A tubular guard runs round a robot above its wheels. It is made in lengths, and on each side a front and a rear length meet end to end. This part joins them.

- Both tubes are steel, 18 mm outside before powder coating, and lie on one line with a 2 mm gap between their ends. The middle of the gap is the datum.
- The front length must come off again with hand tools.
- The joint takes knocks from door frames; nobody lifts the robot by it.
- A turning tyre passes 23 mm below the tubes' centre line. Keep 5 mm clear of it.
- Outdoor use.
- Two per robot, 50 a year.

A sleeve over both ends keeps the tubes in line and leaves them uncut. I turn it from aluminium 6061 and anodise it for the weather.

It is 60 mm long, so each tube enters by 29 mm, about one and a half diameters. The bore of 18.5 mm leaves a quarter of a millimetre all round for the powder coat. The outside is 27 mm. That gives a wall of 4.25 mm, enough for six turns of an M4 thread, and keeps the sleeve 9.5 mm above the tyre.

Two M4 threads, 16 mm each side of the middle, take set screws that bear on one tube each. Set screws have no heads to stand out. Fit the sleeve with them facing the robot, not the tyre: the short arm of their 2 mm key is about 16 mm long and doesn't go into the 9.5 mm above the tyre. With the front one loosened and the bolts at the nose out, that length of guard draws out forwards.

CAD program (CadQuery, mm):

```python
"""Guard coupler."""

import cadquery as cq

COUPLER_BORE = 18.5

coupler = (
    cq.Workplane("XY", origin=(0, 0, -30))
    .circle(27 / 2)
    .circle(COUPLER_BORE / 2)
    .extrude(60)
    .faces("|Z")
    .edges()
    .chamfer(0.5)
)

holes = (
    cq.Workplane("XZ", origin=(0, -27 / 2, 0))
    .pushPoints([(0, -16), (0, 16)])
    .circle(4 / 2)
    .extrude(-6)
)

result = coupler.cut(holes)
```
